Eight identical columns hold the top plate of a quadcopter 30 mm above its floor plate. That makes 3,200 a year, so keep the piece simple.

Each end meets a 2.5 mm laminate plate with a 3.2 mm hole, and an M3 screw comes through it into the column. The screws reach in by up to 6.3 mm and are tightened to at most 0.8 N m, which is a pull of roughly 1,300 N. In flight the battery adds 44 N over all eight, which hardly counts. Printed mounts with sleeves 8 mm across slide down over the columns, so the outside must be straight, and anything over 6 mm thick would leave the sleeves too thin. The ends must be square, or the body twists.

Screw tension sizes this piece, not flight. I turn it from 6061-T6 bar, 5.5 mm across, facing both ends square to 30 mm.

With a 0.3 mm chamfer the end face is 4.9 mm across, and the plate's hole takes out 3.2. That leaves 10.8 mm², so 1,300 N presses at about 120 MPa, against a yield near 275. A 4.5 mm column would have only 3.9 mm² there and would crush at over 330 MPa. At 5.5 mm the sleeves keep more than 1 mm of wall.

Both ends are tapped M3 to 8 mm, so the longest screw clamps before it runs out of thread. The tap drill goes to 10.5 mm, and the middle stays solid. The two ends are the same, so the column can't be fitted the wrong way up.

CAD program (build123d, mm):

```python
"""Column. A knurled pillar, tapped M3 at both ends. The knurl isn't drawn."""

from math import radians, tan
from build123d import *

COLUMN_D, COLUMN_L = 5.5, 30
COLUMN_THREAD_L, COLUMN_DRILL_L = 8, 10.5
M3 = 3
M3_TAP_DRILL = 2.5
DRILL_POINT = 118
EDGE_BREAK = 0.3
ON_BASE = (Align.CENTER, Align.CENTER, Align.MIN)


def drill_point(d):
    return d / 2 / tan(radians(DRILL_POINT / 2))


hole = [(0, 0), (M3 / 2, 0), (M3 / 2, COLUMN_THREAD_L), (M3_TAP_DRILL / 2, COLUMN_THREAD_L),
        (M3_TAP_DRILL / 2, COLUMN_DRILL_L), (0, COLUMN_DRILL_L + drill_point(M3_TAP_DRILL))]
with BuildPart() as part:
    Cylinder(COLUMN_D / 2, COLUMN_L, align=ON_BASE)
    chamfer(part.edges().filter_by(GeomType.CIRCLE), EDGE_BREAK)
    with BuildSketch(Plane.XZ):
        Polygon(*hole, align=None)
        Polygon(*[(r, COLUMN_L - z) for r, z in reversed(hole)], align=None)
    revolve(axis=Axis.Z, mode=Mode.SUBTRACT)

result = part.part
```
